A shake table is a welded steel box, 4,800 mm square outside and 600 mm deep. Its four sides need walls, each in two lengths that join near the middle of the side.

- Above lies a 31.75 mm top plate, below a 12.7 mm bottom plate; both reach the outer edge.
- Ribs meet the wall from inside at 400, 1,200 and 2,000 mm from the middle, and are cut to suit it.
- On two sides, a pad 640 mm wide and 440 mm high is welded outside each length. Its centre is 1,700 mm from the middle and 330 mm below the top face.
- An actuator pushes and pulls each pad with up to 325 kN square to the wall.
- Eight lengths a year, preferably all alike.

The pad decides the thickness. Its upper edge stops 78 mm short of the top plate, and the wall must bridge that strip. The top plate takes about 150 kN of the 325, so the bending there is 150 × 0.078 = 11.7 kN m over 640 mm. In 19.05 mm plate that is about 300 MPa, before the ribs and the welded edges help. In 12.7 mm plate it would be 680 MPa, far beyond S355.

The wall is a plain rectangle cut from S355. Its height of 555.55 mm fills the space between top and bottom plates. Its length is (4,800 − 19.05) / 2 = 2,390.5 mm. Each side then stops one thickness short at one corner and covers its neighbour's end at the other, so all eight lengths are alike. The box is painted after welding.

The part in CadQuery (millimetres):

```python
"""Table rim."""

import cadquery as cq

T13 = 12.7
T19 = 19.05
T32 = 31.75
TABLE = 4800
TABLE_DEPTH = 600
RIB_H = TABLE_DEPTH - T32 - T13
RIM_L = (TABLE - T19) / 2

thickness = T19

result = cq.Workplane("XY").box(RIM_L, RIB_H, thickness)
```
